The floor of a quadcopter's equipment cage rests on four rubber dampers and carries about 280 g, or 8.2 N at 3 g. From the craft's centre, y to the tail, the dampers' 5 mm necks are at (±18.5, -78.5) and (±18.5, 48). Six M3 columns stand at (±21.5, -98), (±21.5, -29) and (±21.5, 62). A flight controller uses an M3 square of 30.5 mm at the centre. A camera plate, 1.6 thick with 7 mm tabs at x = ±9, stands at y = -97.8, and its lens reaches y = -119, its rim up to 25 above the floor. A receiver 28 mm wide starts at y = 53. Twelve arm bolts underneath, at (±8.3, ±61.0), (±16.9, ±70.2) and (±20.1, ±56.5), need a 2 mm hex key from above. Leads rise near (±7, 3) and (-6, -38), and a tie head at (0, 38) stands 1.4 above the floor's underside. Dry use, 2,000 a year.

At 3 g each damper takes only about 2 N, so the floor can be thin. I use 1.6 mm glass-epoxy, which is light and insulates the boards above it. It is drilled and routed flat.

The plate is 50 mm wide, enough to leave 1.9 mm outside the column holes. It is 216 long, from -122 to 94, so the front edge stands 3 mm ahead of the lens and, in level flight, meets an upright post first. Nose down by more than about 7° (3 mm in 25), the lens rim gets there before it, so the floor doesn't guard the lens in fast forward flight. A guard for that belongs on the camera plate, at the lens's own height. Corners are rounded to 3 mm.

Five windows run down the middle. The one under the flight controller and the one at y = -47 to -32 pass the leads. The one from 23 to 47 gives the tie head room when the cage moves on its dampers. All of them save weight. Narrow slots run along both edges.

Holes of 4 mm over the arm bolts admit the key. The camera plate's slots are 1.8 wide, 0.1 of play on each face. The receiver covers the two key holes at (±8.3, 61.0), so it has to come off for those bolts.

The part in CadQuery (millimetres):

```python
"""Cage floor."""

from math import atan2, cos, degrees, radians, sin
import cadquery as cq

SIDES = (-1, 1)
M3_CLEAR = 3.2
PLATE_T = 1.6
MOTOR_X, MOTOR_Y, SWEEP = 95, 81, 13
CORNERS = {"front left": (1, -1), "front right": (-1, -1), "rear right": (-1, 1), "rear left": (1, 1)}
ARM_BOLTS = [(78.5, -7), (78.5, 7), (89, 0)]
DAMPER_X, DAMPER_ROWS = 18.5, (-78.5, 48)
DAMPERS = [(s * DAMPER_X, y) for y in DAMPER_ROWS for s in SIDES]
DAMPER_NECK_D = 5
TAB_PLAY = 0.1
FLOOR_W, FLOOR_Y = 50, (-122, 94)
PLATE_R, WINDOW_R, SLOT_W = 3, 3, 2.5
COLUMN_X = 21.5
COLUMN_ROWS = (-98, -29, 62)
COLUMNS = [(s * COLUMN_X, y) for y in COLUMN_ROWS for s in SIDES]
FLOOR_WINDOWS = [(-92, -74, 26), (-69, -52, 24), (-47, -32, 24), (-11, 11, 26), (23, 47, 24)]  # from y, to y, width
FLOOR_SLOT_X, FLOOR_SLOTS = 19.5, [(-93, -86), (-64, -45), (67, 90)]
FLOOR_TIE_HOLES = [(s * 21, 23) for s in SIDES]
KEY_HOLE_D = 4  # over each arm bolt, for the hex key: an arm comes off downward, with the cage in place
CAMERA_TAB_W = 7
CAMERA_TAB_X = 9
CAMERA_PLATE_Y = -97
FC_PITCH = 30.5
FC_HOLES = [(sx * FC_PITCH / 2, sy * FC_PITCH / 2) for sy in SIDES for sx in SIDES]


def arm_place(corner):
    sx, sy = CORNERS[corner]
    angle = degrees(atan2(-sy * sin(radians(SWEEP)), -sx * cos(radians(SWEEP))))
    return cq.Location((sx * MOTOR_X, sy * MOTOR_Y, 0), (0, 0, 1), angle)


def spot(place, x, y):
    return (place * cq.Location((x, y, 0))).toTuple()[0]


DECK_BOLTS = [spot(arm_place(c), *b)[:2] for c in CORNERS for b in ARM_BOLTS]


def rounded_plate(width, y0, y1, radius):
    return (
        cq.Workplane("XY")
        .center(0, (y0 + y1) / 2)
        .rect(width, y1 - y0)
        .extrude(PLATE_T)
        .edges("|Z")
        .fillet(radius)
    )


plate = rounded_plate(FLOOR_W, *FLOOR_Y, PLATE_R)
for y0, y1, width in FLOOR_WINDOWS:
    plate = plate.cut(rounded_plate(width, y0, y1, WINDOW_R))

plate = plate.faces(">Z").workplane(origin=(0, 0, 0))
for y0, y1 in FLOOR_SLOTS:
    plate = (
        plate.pushPoints([(s * FLOOR_SLOT_X, (y0 + y1) / 2) for s in SIDES])
        .slot2D(y1 - y0, SLOT_W, 90)
        .cutThruAll()
    )

# Round-ended slots whose straight part takes a square tab.
camera_slot_w = PLATE_T + 2 * TAB_PLAY
plate = (
    plate.pushPoints([(s * CAMERA_TAB_X, CAMERA_PLATE_Y - PLATE_T / 2) for s in SIDES])
    .slot2D(CAMERA_TAB_W + camera_slot_w, camera_slot_w)
    .cutThruAll()
)

result = (
    plate.pushPoints(COLUMNS + FC_HOLES + FLOOR_TIE_HOLES)
    .hole(M3_CLEAR)
    .pushPoints(DAMPERS)
    .hole(DAMPER_NECK_D)
    .pushPoints(DECK_BOLTS)
    .hole(KEY_HOLE_D)
)
```
